Twelve of these make the three-phase winding of an eight-pole servo motor, four in series a phase: 144,000 a year.

Needs:
- 1.58 N m from 3.4 A rms, with a peak flux of 0.19 mWb through each tooth.
- Wound in place on an insulated tooth 6.06 mm wide, with 27.8 mm straight sides and half-round ends.
- Cheeks bound it at radius 20.65 and 33.75 mm from the shaft axis. They stand 6 mm high at the inner end and 8.5 mm at the outer, above the steel stack, whose end lies 1.2 mm below the straight sides' ends. Inside the slot its liner leaves less room: from 20.93 to 33.37 mm, measured along the tooth.
- The neighbouring teeth stand 30° away, and a 1.4 mm winding needle must still pass between finished coils.
- Both ends go to 1 mm pins, 35.1 mm from the shaft axis measured along the tooth, one 4.2 mm to one side of the tooth's middle and one 5.8 mm to the other, just above the outer cheek.
- Potted in heat-conducting resin afterwards.

Torque per ampere fixes the turns. For eight poles, T = 3/√2 × 4 × flux linkage × current, so 1.58 N m at 3.4 A needs 0.055 Wb a phase. Over four coils at 0.19 mWb that is 72 turns.

The wire is 0.6 mm enamelled copper, 0.65 mm over its enamel. The slot narrows toward the shaft, so the layers get shorter as they build up: 19, 17, 13, 13, 5 and 5 turns, the short ones at the outer end. This leaves 1.6 mm between neighbours for the 1.4 mm needle.

Six layers is an even number, so the wire starts and finishes at the outer cheek, next to its pins. Each end runs up the cheek, over its top and round a pin. The first and last turns stand slightly apart from the rest.

About 6 m of wire gives 0.0172 × 6 / 0.283 = 0.36 ohm. The current density of 12 A/mm² relies on the resin for cooling.

The model, in build123d:

```python
"""Coil. Layer wound round one tooth: the turns climb at the +z end and advance on their way back through the slot.

Origin on the shaft axis, at the middle of the stack's length; x runs out along the tooth, z along the shaft.
The pins are at the -z end, so "up" the cheek to them is -z here.
"""

import math
from build123d import *

STACK = 25.4
TOOTH_W = 5.6
TOOTH_ROOT = 33.6
LINER_T = 0.2
LINER_PLAY = 0.03
CHEEK_H = 8.5
LEDGE_H = 1.2
TERMINAL_D = 1
TERMINAL_ALONG = 35.1
WIRE_D, ENAMEL, END_STEP, END_BEND, END_TIP = 0.6, 0.05, 0.7, 0.8, 0.5  # round enamelled wire; the first and last turns stand a little apart
WIRE_PITCH = WIRE_D + ENAMEL
LAYERS = (18, 17, 13, 13, 5, 5)  # steps in each layer: 72 turns, 0.47 N m per A rms when hot; 1.6 between two coils for a needle of 1.4
COIL_OUT = TOOTH_ROOT - 0.57  # radius of the first turn
WRAP_R, WRAP_H = (TERMINAL_D + WIRE_PITCH) / 2, CHEEK_H + WIRE_PITCH / 2
SADDLE_R = TOOTH_W / 2 + LINER_PLAY + LINER_T


def coil_turns():
    """Each turn of a coil: its radius in the motor, how far from the tooth's middle it runs forward and back, and its step."""
    layers = [0] + [k for k, count in enumerate(LAYERS) for _ in range(count)]
    across = lambda layer: SADDLE_R + (layer + 0.5) * WIRE_PITCH
    turns, along = [], COIL_OUT
    for n, (layer, following) in enumerate(zip(layers, layers[1:] + layers[-1:])):
        step = (END_STEP if n in (0, len(layers) - 1) else WIRE_PITCH) * (1 if following % 2 else -1)
        turns.append((along, across(layer), across(following), step))
        along += step
    return turns


COIL_TURNS = coil_turns()
COIL_ENDS = [COIL_TURNS[0][:2], (COIL_OUT, -COIL_TURNS[-1][2])]


def coil_end(along, across):
    start, level = (along, across, -STACK / 2 - LEDGE_H), -STACK / 2 - WRAP_H
    with BuildPart() as end:
        with BuildLine():
            run = FilletPolyline(start, (along, across, level), (TERMINAL_ALONG, across, level), radius=END_BEND)
            hook = ThreePointArc(run @ 1, (TERMINAL_ALONG + WRAP_R, across + WRAP_R, level), (TERMINAL_ALONG, across + 2 * WRAP_R, level))
            Line(hook @ 1, hook @ 1 - Vector(END_TIP, 0))
        with BuildSketch(Plane(start)):
            Circle(WIRE_D / 2)
        sweep()
    return end.part


straight = STACK / 2 + LEDGE_H
with BuildSketch() as section:
    Circle(WIRE_D / 2)
wire_at = lambda x, y, z: Pos(x, y, z) * Rot(0, 0, math.copysign(90, y)) * section.sketch
lengths = [coil_end(*end) for end in COIL_ENDS]
with BuildPart() as coil:
    for n, (x, forward, back, step) in enumerate(COIL_TURNS, 1):
        run = Vector(step, 0, -2 * straight)
        lengths += [extrude(wire_at(x, forward, -straight), amount=2 * straight, mode=Mode.PRIVATE),
                    revolve(wire_at(x, forward, straight), Axis((0, (forward - back) / 2, straight), (1, 0, 0)), 180, mode=Mode.PRIVATE),
                    extrude(wire_at(x, -back, straight), amount=run.length, dir=run, mode=Mode.PRIVATE)]
        if n < len(COIL_TURNS):
            lengths.append(revolve(wire_at(x + step, -back, -straight), Axis((0, 0, -straight), (1, 0, 0)), 180, mode=Mode.PRIVATE))
    add(Solid.fuse(*(length.solid() for length in lengths), glue=True), clean=False)

result = coil.part
```
